- Turns the gripper of a plate-handling robot, driven by a toothed belt, and lets its wires through. 150 a year.
- Heights run from the lower face of a crossed roller bearing, 20 x 36 x 8; its inner ring turns with this part.
- From below, a gripper plate clamps that ring with four M2.5 screws at radius 7.25. They reach up to z 6.2. The plate has a 20 mm recess, 2.2 deep, for centring.
- Belt: GT3, 3 mm pitch, 6 wide, centred at z 16. The wheel has 43 teeth. Torque up to 1.4 N m.
- A fixed slip ring, 8.5 across, hangs on the axis from z 23.5 to 6.5. Its 5 mm rotor continues to z −0.5 and is driven through a soft sleeve 7 outside, z 0.5 to 5.5.
- The housing leaves radius 16 from z 8 to 11 and radius 22 above, under a ceiling at z 20.5.
- A sensor above that ceiling, at radius 15, needs a magnet 5 x 3 on the part.

Journal, shoulder and toothed rim must run true to each other. Making them one piece of 6061 avoids a joint: it is turned, the 43 grooves are milled, and the part is anodised.

The 20 mm journal ends in a 25 mm shoulder at z = 8, so the screws from below clamp the inner ring against it. The journal also projects 2 mm under the bearing and centres the gripper plate. The M2.5 threads are blind and leave about 1.4 mm of wall towards the bore.

The bore has two sizes. Above z = 5.5 it is 9.2 mm, clear of the standing slip ring. Below it is 6.8 mm, which squeezes the 7 mm sleeve enough to turn the rotor while still letting it pull out.

The rim spans z 12.5 to 19.5, giving the 6 mm belt half a millimetre each side and the ceiling 1 mm. The magnet sits flush in a 5.2 mm seat.

CAD program (FreeCAD, mm):

```python
"""Wrist shaft."""

import math
import FreeCAD as App
import Part
from FreeCAD import Vector

PITCH = 3
CORD = 0.38
FLANK = 10
FACE = 7
GROOVES = {"GT3": (1.7, 1.14, 0.25)}
WRIST_DRIVE = (20, 43, 64)
WRIST_HOME_R = 15
MAGNET_H = 3
MAGNET_SEAT = 5.2
BEARING_BORE = 20
BEARING_H = 8
HUB_D = 25
WRIST_TEETH_Z = 12.5
WRIST_SEAT = 18
WRIST_RING_Z = 23.5
CAPSULE_L = 17
SHAFT_BORE = 6.8
Z = Vector(0, 0, 1)


def polar(r, *angles):
    return [Vector(r * math.cos(math.radians(a)), r * math.sin(math.radians(a)), 0) for a in angles]


def tip_r(teeth):
    return teeth * PITCH / math.tau - CORD


WHEEL_HOLES = polar(7.25, 0, 90, 180, 270)


def holes(points, d, start, end):
    return [Part.makeCylinder(d / 2, end - start, Vector(p.x, p.y, start)) for p in points]


def turned(section):
    """Revolves (r, z) points about z."""
    points = [Vector(r, 0, z) for r, z in section]
    return Part.Face(Part.makePolygon(points + points[:1])).revolve(Vector(0, 0, 0), Z, 360)


def belt_groove(teeth, profile):
    """One groove and the land after it: round root, flared flanks, rounded tips."""
    width, depth, tip = GROOVES[profile]
    r, rim = width / 2, tip_r(teeth)
    root = Vector(rim - depth + r, 0, 0)
    along, across = polar(1, FLANK, 90 + FLANK)

    # The tip's arc touches the flank and the rim
    offset = root.dot(across) + r + tip
    centre = across * offset + along * math.sqrt((rim - tip) ** 2 - offset ** 2)
    on_flank = centre - across * tip
    on_rim = centre * (rim / (rim - tip))
    middle = (on_flank + on_rim) * 0.5 - centre
    on_tip = centre + middle * (tip / middle.Length)
    root_end = root + across * r

    def low(p):
        return Vector(p.x, -p.y, 0)

    next_start = App.Rotation(Z, 360 / teeth).multVec(low(on_rim))
    return [
        Part.Arc(low(on_rim), low(on_tip), low(on_flank)).toShape(),
        Part.LineSegment(low(on_flank), low(root_end)).toShape(),
        Part.Arc(low(root_end), root - Vector(r, 0, 0), root_end).toShape(),
        Part.LineSegment(root_end, on_flank).toShape(),
        Part.Arc(on_flank, on_tip, on_rim).toShape(),
        Part.Arc(on_rim, polar(rim, 180 / teeth)[0], next_start).toShape(),
    ]


def belt_wheel(teeth, profile, start, end):
    groove = belt_groove(teeth, profile)
    outline = Part.Wire([edge.rotated(Vector(0, 0, 0), Z, 360 * k / teeth) for k in range(teeth) for edge in groove])
    return Part.Face(outline).translated(Vector(0, 0, start)).extrude(Vector(0, 0, end - start))


def shaft_section(teeth, low, seat, ring):
    """A hollow shaft with the blank of its toothed wheel: journal, shoulder, rim, shallow recess in its top, room for the slip ring."""
    # The blank is 1 mm larger than the tips of the teeth
    r, bore, rim, floor = BEARING_BORE / 2, SHAFT_BORE / 2, tip_r(teeth) + 1, ring - CAPSULE_L - 1
    return [(bore, -2), (r - 0.4, -2), (r, -1.6), (r, BEARING_H), (HUB_D / 2, BEARING_H), (HUB_D / 2, low),
            (rim, low), (rim, low + FACE), (10.5, low + FACE), (10.5, seat), (4.6, seat), (4.6, floor), (bore, floor)]


WRIST_SHAFT = shaft_section(WRIST_DRIVE[1], WRIST_TEETH_Z, WRIST_SEAT, WRIST_RING_Z)

shaft = turned(WRIST_SHAFT)
shaft = shaft.common(belt_wheel(WRIST_DRIVE[1], "GT3", -3, WRIST_RING_Z))
shaft = shaft.cut(holes(WHEEL_HOLES, 2.5, -2, 7.5))
shaft = shaft.cut(holes(WHEEL_HOLES, 2.05, -2, 9.5))
shaft = shaft.cut(holes([Vector(-WRIST_HOME_R, 0, 0)], MAGNET_SEAT, WRIST_TEETH_Z + FACE - MAGNET_H, WRIST_RING_Z))

result = shaft
Part.show(result)
```
